Five blade motors on each mowing robot stand on 3.04 steel sheet, which is too thin to hold their screws. Design the piece under the sheet that holds them.

From the motor's axis: four M8 screws on a 118 circle, at 45° to the sheet's edges. They come from above through motor feet 8 thick. The sheet has a 42.4 opening for the motor's spigot, and the shaft runs down through it. The turning hub's flange begins 28 below the sheet's top face.

The worst case is a lost knife. The other one then pulls sideways with 2.5 kN at 3,600 rpm, 57 below the motor's seat, until the blades stop.

Wet grass and stones fly about underneath. At 40 robots a year we need 200.

A lost knife tips the motor with 2.5 kN × 0.057 = 143 N m. The pull turns with the blades, and when it points at a corner it works across two screws 118 apart, which puts 143 / 0.118 = 1.2 kN on one of them. The sheet alone would give an M8 little more than two turns of thread. A pad of 7.94 gives six, and an M8 × 20 fills it and stands out by 1.

It is a flat square, 112 × 112, laser-cut from S235, drilled and tapped. It is welded under the sheet and powder-coated with it. With the threads in the pad, nobody has to hold nuts under the sheet. The hub's flange is 66 across and doesn't pass the sheet's opening, so hub and blades come off from below before the motor lifts out.

The corners have a radius of 14, almost concentric with the threads, which leaves 10 of metal round each. The middle is open at 56, wider than the sheet's own opening. The underside ends 17 above the hub's flange.

CAD program (build123d, mm):

```python
"""Motor pad."""

import math
from build123d import *

T8 = 7.94
MOTOR_FEET = 118


def sin(a):
    return math.sin(math.radians(a))


def cos(a):
    return math.cos(math.radians(a))


def polar(r, a, about=(0, 0)):
    return about[0] + r * cos(a), about[1] + r * sin(a)


def bolt_circle(pcd, count=4, start=45, about=(0, 0)):
    return [polar(pcd / 2, start + k * 360 / count, about) for k in range(count)]


def holes(d, spots):
    with Locations(*spots):
        Circle(d / 2, mode=Mode.SUBTRACT)


with BuildPart() as p:
    with BuildSketch():
        RectangleRounded(112, 112, 14)
        holes(56, [(0, 0)])
        holes(8, bolt_circle(MOTOR_FEET))
    extrude(amount=T8)

result = p.part
```
